- Ends a leg of the tube brace that steadies a lifter's mast, and lets it be bolted down and taken off again.
- Tube: mild steel, 22 mm outside, 2 mm wall, coming down upright. It can be cut to any length.
- Below it: a flat steel plate, 10 mm thick, with an 11 mm hole under the tube's centre.
- An M10 × 35 bolt comes up through that hole from underneath.
- Pull along the tube: up to 3.1 kN, if the mast were hinged at its foot and the brace alone held it against its load.
- Nothing may stand out beyond the tube's outside, for looks.
- Painted with the brace; indoor use.
- Two in each brace, 1,600 a year.

The tube is too thin to thread, so it needs a solid end. The plug has a 17.5 mm spigot, 20 mm long, that enters the 18 mm bore with 0.25 mm a side and centres itself. Its 22 mm head matches the tube's outside. The tube's end seats on the head and is welded to it all round. The bead would stand out beyond the tube, so it is ground flush before painting. A weld that reaches 1 mm into the wall then still has π × 21 mm × 1 mm = 66 mm², which sees 3,100 N / 66 mm² = 47 MPa. The head is 6 mm thick, which keeps that weld off the face that meets the plate.

The thread runs through all 26 mm, and the bolt fills 25 mm of it. The bolt's stress area sees 3,100 N / 58 mm² = 53 MPa. The wall around the thread in the spigot is 3.75 mm.

The plug is S235, to weld cleanly to the tube, turned from bar and parted off. It is tapped only after welding, so the heat cannot distort a finished thread.

The part in OpenSCAD (millimetres):

```openscad
// Brace plug, about the middle of the tube's end; z points down, toward the plate.

$fn = 96;

tube = 22;
plug_d = 17.5;
plug_l = 20;
plug_head = 6; // the tube is welded to the plug's head
bore = 10;

plug_profile = [
    [plug_d - 2, -plug_l],
    [plug_d, 1 - plug_l],
    [plug_d, 0],
    [tube, 0],
    [tube, plug_head]
];

// A solid of revolution about z from [diameter, z] corners.
module turned(profile) {
    rotate_extrude()
        polygon([for (p = profile) [p[0] / 2, p[1]]]);
}

turned(concat([[bore, -plug_l]], plug_profile, [[bore, plug_head]]));
```
